The upper corner of a toy digger's bucket is made of two equal plates at a right angle, and the ram's force enters the bucket through them. From a plate's middle, with x along the bucket's profile and y across it, the bucket's 2.5 mm sides have their inner faces at y ±13.5. Each side has a 6.04 mm finger at x 0 that the plate must fit round. Two lugs, 2.5 mm thick, bring 6 mm tabs at x 0, y ±5.05, each loaded with up to 14 N. One plate ends against the other's inner face, 8.5 mm from its middle. The bucket scoops dry, light material. 40,000 a year.

Since the two plates are equal, one drawing serves both, and the builder can't mix them up. Each is 2.5 mm plywood, laser cut, 17 mm long and 27 mm wide between the sides.

At each side two 5.5 mm tabs reach out to 32 mm overall, flush with the bucket's outer faces. They leave 6 mm between them for the side's 6.04 mm finger, a push fit, so the finger locates the plate and the outer ends of the tabs can have play. Corners are eased by 0.5 mm for entry.

The lugs' slots are 2.75 mm wide, because the sheet varies by 0.2 mm, and 5.96 mm long, so that the 6 mm tabs grip until the glue sets. They lie in the middle of the plate's length with 5.5 mm of wood at either end. A load of 14 N on a tab is light for that.

CAD program (CadQuery, mm):

```python
"""Bucket head plate."""

import cadquery as cq

PLY = 2.5  # basswood model plywood, within 0.2
PLAY = 0.25  # of the sheet's thickness in a slot
SLOT = PLY + PLAY
GRIP = 0.04  # a slot is so much shorter than its tab: a push fit that holds each plate while its glue sets
LEAD = 0.5  # lead-in at the corners of tabs
BUCKET_W = 32
HEAD_PLATE_L = 17
FINGER = 6
LUG_GAP = 3.8


def row(pitch, count, y=0):
    """Evenly spaced places along x, about the middle."""
    return [((k - (count - 1) / 2) * pitch, y) for k in range(count)]


HEAD_TAB = (HEAD_PLATE_L - FINGER) / 2
BUCKET_INSIDE = BUCKET_W - 2 * PLY

tabs = (
    cq.Workplane("XY")
    .pushPoints(row(FINGER + HEAD_TAB, 2))
    .rect(HEAD_TAB, BUCKET_W)
    .extrude(PLY)
    .edges("|Z")
    .fillet(LEAD)
)
slots = (
    cq.Workplane("XY")
    .rarray(1, 2 * LUG_GAP + PLY, 1, 2)
    .rect(FINGER - GRIP, SLOT)
    .extrude(PLY)
)
plate = (
    cq.Workplane("XY")
    .rect(HEAD_PLATE_L, BUCKET_INSIDE)
    .extrude(PLY)
    .union(tabs)
    .cut(slots)
)

result = plate
```
